This part is the front edge of a small sumo robot. It slides over the ring, gets under the opponent and meets other robots' steel edges.

Take the middle of the leading edge as datum and measure backwards along the slope. The slope stands at 26° to the ring. The robot's body offers a flat seat, 98 mm wide, from 3.7 to 14.3 mm behind the edge. The seat lies 0.9 mm below the ramp that follows, and nothing may stand above that ramp. Two M2 threads sit 25 mm either side of the middle, 8 mm back. A film of tape, 0.1 mm thick, lies on the seat from 4.5 mm back.

The edge must touch the ring over its full width and carry 5 N at any point. We need 200 a year.

The edge scrapes and takes knocks, so it wants hard steel that does not rust: 420 stainless, laser cut and countersunk while soft, then hardened and ground.

The 0.9 mm step, less 0.1 mm of tape, sets the thickness at 0.8 mm, and the top then runs on into the ramp. If 5 N lands on 10 mm of the edge, the 4.5 mm ahead of the tape sees 6 x 5 x 4.5 / (10 x 0.8²) = 21 MPa, which is little for this steel.

The bevel is ground from below at 26°, so it lies flat on the ring and the sharp edge is at the top face. It runs 1.6 mm back.

Two 2.2 mm holes have 90° countersinks of 3.3 mm. These are 0.55 mm deep, so small-headed M2 screws sit flush and some straight hole remains below. Each end has a half-round notch in line with the screws.

The part in CadQuery (millimetres):

```python
"""Blade."""

from math import radians, tan
import cadquery as cq

RAKE = 6
WIDTH = 98
SIDES = (1, -1)  # left, right
BLADE_W, BLADE_T, BLADE_ANGLE = 14.3, 0.8, 20
BLADE_SCREW_X = 25
BLADE_SCREW_BACK = 8
BLADE_HOLE_D = 2.2
BLADE_SINK_D = 3.3
NOTCH_D, NOTCH_OUT = 5, 0.5

bevel = BLADE_T / tan(radians(BLADE_ANGLE + RAKE))

blade = (
    cq.Workplane("YZ")  # the bevel lies flat on the ring
    .polyline([(0, 0), (BLADE_W, 0), (BLADE_W, -BLADE_T), (bevel, -BLADE_T)])
    .close()
    .extrude(WIDTH / 2, both=True)
    .faces(">Z")
    .workplane(origin=(0, 0, 0))
    .pushPoints([(s * (WIDTH / 2 + NOTCH_OUT), BLADE_SCREW_BACK) for s in SIDES])
    .hole(NOTCH_D)
    .pushPoints([(s * BLADE_SCREW_X, BLADE_SCREW_BACK) for s in SIDES])
    .cskHole(BLADE_HOLE_D, BLADE_SINK_D, 90)
)

result = blade
```
